- Walls in the crank, link and belts on top of a gear shaper's head, against fingers and flung oil. It stands inside the machine's enclosure, whose doors stop the drives when they are opened.
- Datum: cutter axis and the head's top face; x toward the table, y toward the operator.
- Inside: bracket foot, x -185 to 5, y -400 to -220; rotary union back to x = -219; belts out to y = 374. The foot shifts up to 3 mm either way along y to tighten a belt.
- Outside: terminal box at x = -245; oil fitting from y = -412 outward; gearbox face at x = -135, y 265 to 395.
- A guard on the tilting saddle closes the open side. Its edges stand at (32, -210) and (-135, 210), and move under 1 mm.
- A side plate at x = -140 to -137.5 ends at y = 397.5. The lid's underside is at z = 442.5. Three angle feet stand behind.
- Lines up to 11 mm thick leave toward -y at x = 5, z 52 to 145. They stay connected when the cover is lifted off.
- 24 a year.

The wall has to thread between close neighbours, so its plan follows them. It is one strip of 2.5 mm DC01, laser cut and bent three times into sides of 97.5, 806, 263 and 192 mm. The bends close three corners without welds, and let thin sheet stand 442.5 mm high without a frame. Side plate, lid and feet are welded on.

- **Back:** at x = -235, 10 mm ahead of the terminal box. Its inner face clears the rotary union by 13.5 mm.
- **Far side:** at y = -406, in the narrow gap between the bracket's foot, 3.5 mm inside it, and the oil fitting, 6 mm outside. With its belt taken up by the full 3 mm, the foot still clears the wall by 0.5 mm.
- **Free end:** at (28, -214), 4 mm short of the saddle's guard in both directions, so the saddle can tilt without touching.

A slot 20 mm wide and 160 mm high is open at the bottom edge. The cover lifts off over the hoses and tubes, and none has to be disconnected. A finger fits through the slot too. The link's end passes 106 mm from the slot's top, and ISO 13857 asks for 120 mm behind an opening of 20 mm. So the cover alone doesn't keep fingers safe there: the enclosure and its door switches must.

The part in FreeCAD (millimetres):

```python
"""Linkage cover. The origin is on the cutter axis at floor level; the head's top face is at z = 1990."""

import FreeCAD as App
import Part
from FreeCAD import Vector
import math

SHEET = 2.5
FRAME_TOP = 1990
SADDLE_HALF = 210
LIFT_X = -27
GUARD_Z = (1998, 2435)
COVER_BACK = -235
LIFT_PORT_X = LIFT_X + 32


def outline(points, z):
    """A closed face through (x, y, radius) at height z, all its corners square."""
    corners = [Vector(x, y, z) for x, y, r in points]
    bends = []
    for k, p in enumerate(corners):
        r = points[k][2]
        a = (corners[k - 1] - p).normalize()
        b = (corners[(k + 1) % len(corners)] - p).normalize()
        middle = p + (a + b) * (r * (1 - math.sqrt(0.5)))
        bends.append((p + a * r, middle, p + b * r))
    edges = []
    for k, (start, middle, end) in enumerate(bends):
        if points[k][2]:
            edges.append(Part.Arc(start, middle, end).toShape())
        edges.append(Part.LineSegment(end, bends[(k + 1) % len(bends)][0]).toShape())
    return Part.Face(Part.Wire(edges))


cover_plan = [(-137.5, 400), (COVER_BACK, 400), (COVER_BACK, -406), (28, -406), (28, -SADDLE_HALF - 4)]
(x0, y0), (x1, y1), (x2, y2), (x3, y3), (x4, y4) = cover_plan
t = SHEET

section = outline([
    (x0, y0, 0),
    (x1, y1, 2 * t),
    (x2, y2, 2 * t),
    (x3, y3, 2 * t),
    (x4, y4, 0),
    (x4 - t, y4, 0),
    (x3 - t, y3 + t, t),
    (x2 + t, y2 + t, t),
    (x1 + t, y1 - t, t),
    (x0, y0 - t, 0),
], FRAME_TOP)
cover = section.extrude(Vector(0, 0, GUARD_Z[1] - SHEET - FRAME_TOP))

# it lifts off over the lines
opening = Part.makeBox(20, 10, 320, Vector(LIFT_PORT_X - 10, y2 - 5, FRAME_TOP - 160))
opening = opening.makeFillet(8, [e for e in opening.Edges if e.BoundBox.YLength > 9])
cover = cover.cut(opening)

result = cover
Part.show(result)
```
